Prosthesis sockets are printed straight onto this part, which turns under the nozzle.

- Prints: PLA, up to 250 mm across and 3 kg, held by a film of glue stick. No heating.
- First layer: 0.3 mm thick, so the face must be flat.
- Support: a carrier 340 mm across with five round openings of 80 mm at a radius of 92 mm, and two rim notches 30 mm wide, open outward from a radius of 152 mm, at 110 and -34 degrees.
- Fixing points: M4 threads in the carrier at a radius of 162 mm, 8.5 degrees either side of ten points spaced 36 degrees, the first at 20 degrees.
- Nothing may stand above the printing face, since the nozzle comes within 0.2 mm of it.
- Clips of up to 3.5 mm are to fit round the rim.
- Four a year.

Flatness decides this part. It is a 340 mm disc of aluminium 6061-T6, laser-cut and then faced on both sides to 5 mm. The metal stays bare for the glue.

Five millimetres is stiff enough over the carrier's openings: 30 N in the middle of an 80 mm window bends it by a few micrometres. It also holds a full M4 countersink, 2.2 mm deep, so all twenty screw heads lie flush.

The screws stay at the rim, and the two notches follow the carrier's. That leaves an unbroken circle of 304 mm, enough for a 250 mm socket with a brim round it. Between each pair of screws are three plain 3.5 mm holes for clips, thirty in all.

CAD program (build123d, mm):

```python
"""Build plate."""

import math
from collections import namedtuple
from build123d import *

DOWN = (0, 0, -1)
LOW = (Align.CENTER, Align.CENTER, Align.MIN)
CLEARANCE = {3: 3.4, 4: 4.5, 5: 5.5, 6: 6.6, 8: 9}  # ISO 273, medium
SUNK_HEAD = 2.24
Holes = namedtuple("Holes", "spots along d depth kind through counterbore countersink pitch", defaults=("drill", True, None, 0, 0))


def sunk(m, spots, along, depth):
    return Holes(spots, along, CLEARANCE[m], depth, countersink=round(SUNK_HEAD * m, 2))


def both(half, middle=0):
    return (middle - half, middle + half)


def polar(r, angle):
    return (r * math.cos(math.radians(angle)), r * math.sin(math.radians(angle)))


TABLE_D = 340
BUILD_PLATE_T = 5
RIM_R, RIM_GROUPS, RIM_START, RIM_STEP = 162, 10, 20, 4.25
NOTCH_ANGLES, NOTCH_W, NOTCH_R = (110, -34), 30, 152


def rim(steps, z):
    return [(*polar(RIM_R, RIM_START + 360 * k / RIM_GROUPS + RIM_STEP * s), z) for k in range(RIM_GROUPS) for s in steps]


BUILD_PLATE_HOLES = {"rim": sunk(4, rim((-2, 2), BUILD_PLATE_T), DOWN, BUILD_PLATE_T), "clips": Holes(rim((-1, 0, 1), BUILD_PLATE_T), DOWN, 3.5, BUILD_PLATE_T)}


def outline(xs, ys, radius=0, mode=Mode.ADD):
    """A rectangle between those coordinates, in a sketch."""
    with Locations((sum(xs) / 2, sum(ys) / 2)):
        w, h = abs(xs[1] - xs[0]), abs(ys[1] - ys[0])
        RectangleRounded(w, h, radius, mode=mode) if radius else Rectangle(w, h, mode=mode)


def drill(table):
    """Cuts a table of holes. A blind thread is drilled three pitches deeper at its core size."""
    for h in table.values():
        with Locations(*(Plane(spot, z_dir=h.along) for spot in h.spots)):
            Cylinder(h.d / 2, h.depth, align=LOW, mode=Mode.SUBTRACT)
            if h.kind == "tap" and not h.through:
                Cylinder(round(h.d - h.pitch, 1) / 2, h.depth + 3 * h.pitch, align=LOW, mode=Mode.SUBTRACT)
            if h.counterbore:
                Cylinder(h.counterbore[0] / 2, h.counterbore[1], align=LOW, mode=Mode.SUBTRACT)
            if h.countersink:
                Cone(h.countersink / 2, h.d / 2, (h.countersink - h.d) / 2, align=LOW, mode=Mode.SUBTRACT)


def table_outline():
    Circle(TABLE_D / 2)
    with Locations(*(Rot(0, 0, a) for a in NOTCH_ANGLES)):
        outline((NOTCH_R, TABLE_D), both(NOTCH_W / 2), 4, Mode.SUBTRACT)


with BuildPart() as part:
    with BuildSketch():
        table_outline()
    extrude(amount=BUILD_PLATE_T)
    drill(BUILD_PLATE_HOLES)

result = part.part
```
